- The rear end of a projector's hood, a rolled aluminium barrel with a 2.5 mm wall and 455 mm inside diameter. The part closes the barrel's end, yet leaves a way in.
- Through it a fitter turns three M6 nuts that tilt a large mirror. Measured from the barrel's axis, two nuts lie 75 mm to either side and 15 mm below, about 80 mm inside. The third lies 110 mm above, about 205 mm inside.
- A removable flat cover lies on the outer face, held by six M4 screws on a 360 mm circle. Its screws must hold without loose nuts, since nobody can reach behind.
- Stray light must stay out: the picture inside is faint.
- It carries only the cover, about half a kilogram.
- One per machine, 200 machines a year.

What is asked for is an end wall with the largest opening that still holds its cover. That makes a flat ring, cut by laser from 5052 aluminium sheet and welded into the barrel. It is 2.5 mm thick like the barrel's wall, so both edges of the weld melt alike.

The outside diameter is the barrel's 455 mm. The opening is 340 mm: above the highest mirror nut, at 110 mm, this leaves 170 − 110 = 60 mm for a hand and a spanner. It could hardly be wider, as the cover's screws stand on a 360 mm circle and so only 10 mm from the edge. The laser leaves both rims of the opening square and sharp, just where the fitter's forearm rests, and they could cut it. So each rim has a 0.3 mm chamfer.

Six 5.4 mm holes on that circle take M4 clinch nuts, pressed in from inside. They stay put when the cover is off, and 2.5 mm of aluminium gives them a better hold than a cut thread of three or four turns.

CAD program (build123d, mm):

```python
"""Hood back."""

from build123d import *

X, Y, Z = Vector(1, 0, 0), Vector(0, 1, 0), Vector(0, 0, 1)
CUT = Mode.SUBTRACT


def seat(point, way, across=None):
    """A place whose z points along way: out of the work, for a screw."""
    return Location(Plane(point, x_dir=across or (Y if abs(way.X) > 0.99 else X), z_dir=way))


def circle(radius, angles, z, way=Z):
    return [Rot(0, 0, angle) * seat((radius, 0, z), way) for angle in angles]


def raised(places, height):
    return [place * Pos(0, 0, height) for place in places]


def behind(places, depth):
    """The places on the far side of a wall, facing the other way: for nuts."""
    return [place * FLIP for place in raised(places, -depth)]


FLIP = Rot(180, 0, 0)
CLINCH = {4: (5.4, 7.9, 2), 5: (6.4, 8.7, 2), 6: (8.7, 11, 4)}  # hole, body and its height
EDGE_BREAK = 0.3  # chamfer on the opening's rims, where a forearm rests
SKIN = 1.5
HOOD_R = 230
HOOD_WALL = 2.5
HOOD_IN = HOOD_R - HOOD_WALL
HATCH_OPENING, HATCH_LAP = 340, 20  # in the hood's back: the large mirror is set through it, with an image on the screen
HATCH_SCREWS = circle((HATCH_OPENING + HATCH_LAP) / 2, range(0, 360, 60), -SKIN, -Z)
HATCH_NUTS = behind(HATCH_SCREWS, SKIN + HOOD_WALL)


def rod(d, span, places=(Location(),), mode=Mode.ADD):
    with Locations(*raised(places, sum(span) / 2)):
        Cylinder(d / 2, abs(span[1] - span[0]), mode=mode)


def bore(d, span, places=(Location(),)):
    rod(d, span, places, CUT)


with BuildPart() as part:
    rod(2 * HOOD_IN, (0, HOOD_WALL))
    bore(HATCH_OPENING, (0, HOOD_WALL))
    chamfer(part.edges().filter_by(GeomType.CIRCLE).group_by(SortBy.RADIUS)[0], EDGE_BREAK)  # both rims of the opening
    bore(CLINCH[4][0], (0, -HOOD_WALL), HATCH_NUTS)

result = part.part
```
